- The main half of a two-part, play-free nut on a greased steel screw, 5/8-10 Acme. It pulls a carrier along.
- Datum: carrier's face, on the screw axis; sizes run back from it.
- Carrier: 30 mm recess, 4.5 mm of its depth free. Four M4 bolts at (±17, ±17) end in steel inserts: 6.5 mm shank, 13 long, 9 mm head at the back.
- Two plates 46 mm apart swing over it. The flanges of their bushes stand 0.9 mm proud on the inside and reach 2.5 mm back from the datum.
- A steel tube, 24 mm bore and 31.5 outside, stands on it 23 mm back. A 2 mm pin at 13.9 mm radius keys them. The other half leaves 18.8 mm of the tube free.
- A spring's 1.2 mm wire end hooks in, 5.4 mm sideways and 16.2 below the axis.
- Pull: 800 N, peak 2,000 N. A push, with the same peak, goes through it into the tube and on to the other half. 15 to 35 °C.
- 300 a year, no tooling money.

Acetal with PTFE runs smoothly on greased steel and spares the costlier screw. At 300 a year it is turned and milled from bar, not moulded.

The thread is 25 mm long and lies at the rear end, near the other half's. Little plastic then stands between thread and tube, so warming barely tightens the pair. At 800 N the flanks bear about 1.5 MPa, and 4 at the peak. A push bears on the tube's end instead: 2,000 N on some 270 mm² is about 7 MPa, which acetal stands. The thread's 0.09 mm of play leaves room for the nut to grow.

From the front:

- a 29.85 mm pilot, 4 mm long, centres it in the carrier;
- the flange is 46 × 43.5 mm, 1.25 clear of each swinging plate but only 0.35 of its bush, and 13 thick like the inserts, so no plastic sits in the bolts' clamp;
- a 38.5 mm hub, 10 long, takes the tube, pin and spring end;
- a 23.8 mm shank, 17.5 long, enters the tube and stops 1.3 mm before the other half.

The insert holes are 6.45 mm, for a press fit.

CAD program (CadQuery, mm):

```python
"""Main nut. The flange's face lies on z = 0, against the carrier. z points forward along the screw and y up: the pilot is at +z, hub and shank at -z."""

import math
import cadquery as cq

PIVOT_SPAN = 180  # with BLOCK_FRONT it places nut and screw as drawn, which only sets where the thread's turns begin
LEAD_IN = 0.5  # chamfer at seats and spigots
BLOCK_FRONT = 15
BELT_DROP = 13  # degrees; with PULLEY_TEETH it gives the screw's turn
PULLEY_TEETH = 21
SHAFT_TURN = 90 - BELT_DROP - 7.5 * 360 / PULLEY_TEETH  # the screw's turn about its axis, as drawn
THREAD_ROOT = 13
LEAD = 2.54
THREAD_ANGLE = 29
THREAD_FLAT = 0.9  # floor of the groove in screw and plastic nuts: 0.09 of play lets each nut grow until it is 35 K warmer
THREAD_START = BLOCK_FRONT
NUT_MINOR, NUT_MAJOR, THREAD_LEAD_IN = 13.4, 16.2, 1.8
THREAD_PLAY = 2 * THREAD_FLAT + (NUT_MAJOR - THREAD_ROOT) * math.tan(math.radians(THREAD_ANGLE / 2)) - LEAD
CARRIER_T = 15
CARRIER_W = 46
NUT_BOLTS = [(y, z) for y in (-17, 17) for z in (-17, 17)]
INSERT_HOLE = 6.45
NUT_FLANGE_T, NUT_FLANGE_H, NUT_D, NUT_HUB_L = 13, 43.5, 38.5, 10
NUT_PILOT_D, NUT_PILOT_L, NUT_PLAY = 30, 4, 0.15
NUT_SHANK_L, NUT_THREAD_L = 17.5, 25  # the thread begins at the shank's end: 1.5 MPa at the rated thrust
NUT_RELIEF_D = NUT_MINOR + 2 * THREAD_LEAD_IN
NUT_SPACER_D = 31.5
NUT_SPACER_BORE = 24
NUT_SPACER_PLAY = 0.2
NUT_PIN_D = 2
NUT_PIN_HOLE_L = 4
NUT_PIN_PLAY = 0.1
SPRING_R = 18.7
SPRING_TANG_R = 2.4
SPRING_CURL_R, SPRING_CURL = 6, 35  # each end curls inward by so many degrees before its tang
TANG_HOLE_D, TANG_HOLE_L = 1.5, 5.5
FLANK_SHIFT = THREAD_PLAY / 2  # the spacer parts the two nuts, so that they lie on opposite flanks
NUT_X = PIVOT_SPAN - CARRIER_T / 2
NUT_HUB_END = -NUT_FLANGE_T - NUT_HUB_L  # from the flange's face
NUT_L = NUT_SHANK_L - NUT_HUB_END
NUT_SHANK_D = NUT_SPACER_BORE - NUT_SPACER_PLAY
NUT_PIN_R = (NUT_SPACER_BORE + NUT_SPACER_D) / 4
CURL_COS, CURL_SIN = math.cos(math.radians(SPRING_CURL)), math.sin(math.radians(SPRING_CURL))
CURL_OUT, CURL_SIDE = SPRING_R - SPRING_CURL_R * (1 - CURL_COS), SPRING_CURL_R * CURL_SIN
TANG_OUT, TANG_SIDE = CURL_OUT - SPRING_TANG_R * CURL_SIN, CURL_SIDE + SPRING_TANG_R * CURL_COS


def half_section(points):
    """Half the section of a round piece, from (radius, z) corners."""
    return cq.Workplane("XZ").polyline(points).close()


def acme_groove(floor, mouth, flat):
    """One turn of an Acme groove, from the floor's diameter to beyond the mouth's."""
    r0, r1 = floor / 2, mouth / 2 + math.copysign(0.3, mouth - floor)
    half = flat / 2 + abs(r1 - r0) * math.tan(math.radians(THREAD_ANGLE / 2))
    path = cq.Wire.makeHelix(LEAD, LEAD, r0)
    return half_section([(r0, -flat / 2), (r1, -half), (r1, half), (r0, flat / 2)]).sweep(path, isFrenet=True)


def nut_turns(x, turn, start, length):
    """Where the turns of a nut's groove begin, so that the nut, placed at x and turned so, runs on the screw as drawn."""
    crest = THREAD_START + LEAD / 2 + LEAD * (turn - SHAFT_TURN) / 360 - x
    first = start - 2 * LEAD + (crest - start) % LEAD
    return [(0, 0, first + k * LEAD) for k in range(math.ceil(length / LEAD) + 3)]


MAIN_NUT_TURNS = nut_turns(NUT_X - FLANK_SHIFT, 0, -NUT_L, NUT_THREAD_L)

minor, mouth, pilot = NUT_MINOR / 2, NUT_RELIEF_D / 2, (NUT_PILOT_D - NUT_PLAY) / 2
hub, shank, thread_end = NUT_D / 2, NUT_SHANK_D / 2, NUT_THREAD_L - NUT_L

body = half_section([
    (mouth, NUT_PILOT_L), (mouth, thread_end), (minor, thread_end - THREAD_LEAD_IN), (minor, THREAD_LEAD_IN - NUT_L), (mouth, -NUT_L),
    (shank - LEAD_IN, -NUT_L), (shank, LEAD_IN - NUT_L), (shank, NUT_HUB_END), (hub, NUT_HUB_END), (hub, 0),
    (pilot, 0), (pilot, NUT_PILOT_L - LEAD_IN), (pilot - LEAD_IN, NUT_PILOT_L)]).revolve(360, (0, 0, 0), (0, 1, 0))

groove = acme_groove(NUT_MAJOR, NUT_MINOR, THREAD_FLAT).val()
thread = cq.Workplane("XY").newObject([groove.moved(cq.Location(cq.Vector(*p))) for p in MAIN_NUT_TURNS])

nut = (
    cq.Workplane("XY")
    .rect(CARRIER_W, NUT_FLANGE_H)
    .circle(shank)
    .extrude(-NUT_FLANGE_T)
    .union(body)
    .pushPoints(NUT_BOLTS)
    .hole(INSERT_HOLE, NUT_FLANGE_T)
    .copyWorkplane(cq.Workplane("XY", origin=(0, 0, NUT_HUB_END)))
    .moveTo(TANG_SIDE, -TANG_OUT)
    .circle(TANG_HOLE_D / 2)
    .cutBlind(TANG_HOLE_L)
    .moveTo(0, NUT_PIN_R)
    .circle((NUT_PIN_D + NUT_PIN_PLAY) / 2)
    .cutBlind(NUT_PIN_HOLE_L + LEAD_IN)
    .cut(thread)
)

result = nut
```
